This shaft carries everything that moves in an arm-exercise machine, so treat it as the safety part it is. Measure from the worm wheel's centre, right positive. The keyed wheel has a 20.02 bore from -9 to 12, then a loose spacer to 14. Two 6004 bearings (20 bore, 12 wide) sit from 14 to 26 on each side, inner rings pressed on. A keyed cam follows from 31 to 48, and a keyed sensor gear from -32 to -44, both 20 bore.

Outside ±62 sit keyed aluminium hubs of 18 bore, 21 long on the left and 24 on the right. Beyond each, a removable arm part centres on the same 18 mm and is drawn on by an M8 hand screw in the shaft's end. All keys are 6 x 6 and in one line. Torque peaks at 55 N m, and bending at the left hub reaches 36 N m. It turns slowly, in grease and dry air; 500 a year.

Both 55 N m and 36 N m have to pass an 18 mm end that also holds a key seat and an M8 thread. I count that section as a 14.5 mm round with an 8 mm hole: about 101 MPa in torsion and 133 in bending, or 220 combined. C45 stands that without hardening.

It is turned from bar, 190 mm long. One 26 mm collar from -14 to -9 locates the wheel on one face and the left bearing on the other; wheel, spacer and right bearing load from the right. Only the lengths under the bearings and wheel are ground to 20.008. Outboard they drop to 19.96, so a bearing slides freely until it reaches its seat. Steps at ±62 stop the hubs.

The five key seats are milled 3.5 deep on one side, which keeps cam, gear and hubs in step. The ends stop at -90 and 100, and are tapped 19 and 20 deep.

CAD program (CadQuery, mm):

```python
"""Output shaft, stood on end: z is 0 at the worm wheel's centre, and its right end points up."""

import math
import cadquery as cq

PITCH = {8: 1.25}  # metric coarse
EDGE = 0.4


def stepped(start, steps, edge=EDGE):
    """A turned contour [(r, z), ...] from steps (diameter, z at its end), with its exposed corners chamfered."""
    points, z = [], start
    for k, (d, end) in enumerate(steps):
        drops = [(d - steps[j][0]) / 2 if 0 <= j < len(steps) else edge for j in (k - 1, k + 1)]
        first, last = (min(edge, max(drop, 0)) for drop in drops)
        points += [(d / 2 - first, z), (d / 2, z + first), (d / 2, end - last), (d / 2 - last, end)]
        z = end
    return [p for k, p in enumerate(points) if k == 0 or math.dist(p, points[k - 1]) > 1e-9]


def tap(body, end, d, depth):
    """A blind thread has two pitches of drilled hole under it."""
    pilot = round(d - PITCH[d] + 1e-6, 1)
    body = body.faces(end).workplane().hole(pilot, depth + 2 * PITCH[d])
    return body.faces(end).workplane().hole(d, depth)


MAIN_BEARING = (20, 42, 12, 27)
WHEEL_HALF = 9
SEAT_X = 14
SHAFT_D, END_D, SHOULDER_X, SHAFT_LEFT, SHAFT_RIGHT, COLLAR_RING_D = 20, 18, 62, -90, 100, 26
SEAT_END, JOURNAL = SEAT_X + MAIN_BEARING[2] + 1, SHAFT_D + 0.008
SHAFT_OUT = stepped(SHAFT_LEFT, [(END_D - 0.03, -SHOULDER_X), (SHAFT_D - 0.04, -SEAT_END), (JOURNAL, -SEAT_X), (COLLAR_RING_D, -WHEEL_HALF),
                                 (JOURNAL, SEAT_END), (SHAFT_D - 0.04, SHOULDER_X), (END_D - 0.03, SHAFT_RIGHT)])
DRIVE_KEY = 6
KEY_SUNK = 3.5
KEY_SEATS = [(-72.5, 20, END_D), (1.5, 20, SHAFT_D), (41, 20, SHAFT_D), (73.5, 20, END_D), (-38, 12, SHAFT_D)]  # middle, length, shaft

shaft = (
    cq.Workplane("XZ")
    .polyline([(0, SHAFT_LEFT), *SHAFT_OUT, (0, SHAFT_RIGHT)])
    .close()
    .revolve(360, (0, 0, 0), (0, 1, 0))
)
for middle, length, d in KEY_SEATS:
    seat = (
        cq.Workplane("YZ", origin=(d / 2 - KEY_SUNK, 0, middle))
        .slot2D(length, DRIVE_KEY, 90)
        .extrude(DRIVE_KEY)
    )
    shaft = shaft.cut(seat)
shaft = tap(shaft, "<Z", 8, 19)
shaft = tap(shaft, ">Z", 8, 20)

result = shaft
```
